- Holds down the short end of a pump pedal and swings a little, so that the pump's plunger can run straight.
- Two 8 mm pins, parallel, 66.9 mm apart.
- Lower pin: in a slotted lug. The slot is 10 mm wide and its floor is 9 mm below the pin.
- Upper pin: between the pedal's cheeks, 16.1 mm apart.
- Pull: 1.6 kN at each stroke; 5.7 kN if someone stands on the pedal.
- Out in the open, with water and grit.
- Plate in inch sizes. 3,000 a year.

This is a tie bar: the foot pushes down beyond the plunger, so the short end pulls up. A flat strip with two holes is enough.

The lug's slot sets the thickness. Plate of 9.5 mm fills the 10 mm slot with about half a millimetre to spare, which keeps the link upright. Powder on both faces takes about 0.15 mm of that, and rolled plate can run 0.3 mm or more over its size. So the plate is measured first, and any over 9.7 mm is not used, as the link could bind in the slot.

The ends are rounded about the pins, with a 7.5 mm radius. They swing 1.5 mm clear of the slot's floor. Beside each hole that leaves (15 − 8.1) × 9.5 = 66 mm², so 5.7 kN gives 87 MPa and a normal stroke 24 MPa. S355 has ample margin over both.

The outline is laser-cut. The 8.1 mm holes are drilled in a jig, since the pins turn in them and their spacing guides the pedal. The link is tumbled and powder coated, with the holes masked.

The model, in CadQuery:

```python
"""Link."""

import cadquery as cq

BLOCK_Y, RAM_Z = 92, 55
CAST_SKIN = 2
PUMP_X, PUMP_Y = 48, 28
LUG_Z = 43
PIN_HOLE = 8.1
PIN_Z = 162
HEAD_RISE = 10
PIVOT = (-26, 7.5)
LINK_W, LINK_T = 15, 9.53
HEAD = cq.Location((PUMP_X, BLOCK_Y + PUMP_Y, PIN_Z), (1, 0, 0), HEAD_RISE)
LINK_FOOT = cq.Vector(PUMP_X, BLOCK_Y - CAST_SKIN, RAM_Z + LUG_Z)
LINK_TOP = cq.Vector(*(HEAD * cq.Location((0, *PIVOT))).toTuple()[0])
LINK_L = (LINK_TOP - LINK_FOOT).Length

LINK_HOLES = [(x, 0) for x in (0, LINK_L)]

link = (
    cq.Workplane("XY")
    .center(LINK_L / 2, 0)
    .slot2D(LINK_L + LINK_W, LINK_W)
    .extrude(LINK_T)
    .cut(cq.Workplane("XY").pushPoints(LINK_HOLES).circle(PIN_HOLE / 2).extrude(LINK_T))
)

result = link
```
